The seat rails of an outdoor chair are open at both ends, and 80,000 caps a year have to close them and keep a 4 mm rod from sliding out of the rail's groove. The rail is 27.3 mm round with 1.8 mm walls; its groove is a channel open to the outside, whose wall fills the hollow within 4.8 mm of a point 9 mm from the rail's axis. An ST2.9 x 6.5 screw enters through the rail wall 10 mm from the end, 135° round from the groove, clockwise at one end of the rail and anticlockwise at the other as seen from outside.

A full round head, 27.3 mm across and 4 mm thick, covers hollow and groove together and so blocks the rod. Its outer edge is rounded by 2.5 mm, because hands and cloth pass it.

The spigot can't be a full ring, since the groove's channel is in the way. It is left open for 31° to each side, which clears the channel by about 0.2 mm. It is 20 mm long, with a wall drafted from 2 mm to 1.3 mm, and has 0.2 mm of clearance in the tube at the head.

The screw taps the aluminium and pins the cap through a 3 mm hole, halfway along the spigot. The two rail ends need that hole on opposite sides, so each cap has both, and one mould serves all the ends. UV-stabilised PP suits the sun. The head is cored out behind to keep a 2 mm skin, and the holes are drilled in a jig, which saves slides in the mould.

The model, in CadQuery:

```python
"""Rail cap. Closes the rail and its groove; two holes let one cap serve all four ends."""

from math import cos, radians, sin
import cadquery as cq

RAIL_D = 27.3
RAIL_WALL = 1.8
GROOVE_TILT = 45  # above the level, with the chair open
DRAFT, SKIN, ROOT_R = 1, 2, 0.5
SLIP = 0.2  # between a spigot and its tube, a side
CAP_H, CAP_EDGE = 4, 2.5
CAP_DEEP, CAP_GAP = 20, 31  # its spigot is open so many degrees to each side of the groove
CAP_SCREW_AT, CAP_SCREW_TURN = CAP_DEEP / 2, 90 + GROOVE_TILT  # halfway along the spigot, and so far round from the groove: under the rail
CAP_HOLE = 3


def polar(radius, angle):
    return radius * cos(radians(angle)), radius * sin(radians(angle))


def radial(angle, radius, z):
    """A plane on a round face, looking outward."""
    return cq.Plane(origin=(*polar(radius, angle), z), xDir=(0, 0, 1), normal=(*polar(1, angle), 0))


CAP_HOLES = [radial(side * CAP_SCREW_TURN, RAIL_D / 2 - RAIL_WALL, -CAP_SCREW_AT) for side in (-1, 1)]
drilled = True

spigot = RAIL_D / 2 - RAIL_WALL - SLIP
bore = spigot - SKIN

cap = cq.Workplane("XY").circle(RAIL_D / 2).extrude(CAP_H)
cap = cap.faces(">Z").edges().fillet(CAP_EDGE)

pocket = (
    cq.Workplane("XY")
    .moveTo(0, 0)
    .lineTo(*polar(bore, CAP_GAP))
    .threePointArc((-bore, 0), polar(bore, -CAP_GAP))
    .close()
    .extrude(CAP_H - SKIN, taper=DRAFT)
)
cap = cap.cut(pocket)
cap = cap.faces("|Z").faces("<Z[1]").edges().fillet(ROOT_R)

wall = (
    cq.Workplane("XY")
    .moveTo(*polar(spigot, CAP_GAP))
    .threePointArc((-spigot, 0), polar(spigot, -CAP_GAP))
    .lineTo(*polar(bore, -CAP_GAP))
    .threePointArc((-bore, 0), polar(bore, CAP_GAP))
    .close()
    .extrude(-CAP_DEEP, taper=DRAFT)
)
cap = cap.union(wall)

if drilled:
    for plane in CAP_HOLES:
        cap = cap.cut(cq.Workplane(plane).circle(CAP_HOLE / 2).extrude(-2 * SKIN))

result = cap
```
